A hand screw raises and lowers a cutting torch. Its upper end needs a bearing that also closes the arm below. Heights are from the arm's flat top face.

- Arm: M20 x 1 thread, 6 mm deep, in a recess 8 mm deep, on the screw's axis.
- Ram: 15.96 mm across, rises out of the arm to 16.5 mm.
- Lift screw: 7.96 mm journal. Its collar, 12 mm across and 2 mm thick, runs against a face at 19 mm from below.
- Spring washer, 8 x 14 mm, rests on a face at 23 mm, under a hand knob 42 mm across.
- Load: about 20 N along the screw, plus the hand's push on the knob.
- The part must come off with a common spanner.
- Works near the flame, turned by hand, rarely oiled. Yearly need 1,500.

The part is nut, bearing and cover at once. I turn it from 22 mm hexagon brass C360, so the spanner flats come with the bar, and a stainless or steel screw runs in the brass without a bush.

Thread and bores are cut in one chucking, which keeps the screw in line with the ram. The spigot reaches 5 mm into the arm. It has 3.4 mm of thread and a relief below the hexagon, so that the hexagon seats flat on the arm.

A 16.2 mm bore runs up to 19 mm and clears the rising ram. The 4 mm roof above it has an 8 mm hole for the journal. The collar bears under this roof and the washer on top of it. At the relief the wall is only 1.2 mm thick, but the torch's weight does not pass through it, since the hexagon rests on the arm.

The part in CadQuery (millimetres):

```python
"""Lift cap, upright on the screw's axis. The arm's flat top face, from which the heights are given, lies at z = 81."""

import math
import cadquery as cq

BAR_Z = 69
ARM_SIZE = 24
RAM_D = 16
ARM_TOP, CAP_ROOF, CAP_TOP, CAP_HEX = BAR_Z + ARM_SIZE / 2, 100, 104, 22
CAP_FOOT = ARM_TOP - 5
CORNER_D = CAP_HEX / math.cos(math.radians(30))
CORNER_R = CORNER_D / 2
BORE_R = (RAM_D + 0.2) / 2

# The chamfers of the head run out 1 mm beyond the hexagon's corners.
CAP = [
    (9.4, CAP_FOOT),
    (10, CAP_FOOT + 0.6),
    (10, ARM_TOP - 1.6),
    (9.3, ARM_TOP - 1.6),
    (9.3, ARM_TOP),
    (CORNER_R - 1.5, ARM_TOP),
    (CORNER_R + 1, ARM_TOP + 2.5),
    (CORNER_R + 1, CAP_TOP - 4),
    (CORNER_R - 3, CAP_TOP),
]
CAP_BORE = [
    (BORE_R + 0.3, CAP_FOOT),
    (BORE_R, CAP_FOOT + 0.3),
    (BORE_R, CAP_ROOF),
    (4.5, CAP_ROOF),
    (4, CAP_ROOF + 0.3),
    (4, CAP_TOP - 0.3),
    (4.3, CAP_TOP),
]

hexagon = (
    cq.Workplane("XY")
    .workplane(offset=CAP_FOOT)
    .polygon(6, CORNER_D)
    .extrude(CAP_TOP - CAP_FOOT)
)

cap = (
    cq.Workplane("XZ")
    .polyline(CAP + CAP_BORE[::-1])
    .close()
    .revolve(360, (0, 0), (0, 1))
    .intersect(hexagon)
)

result = cap
```
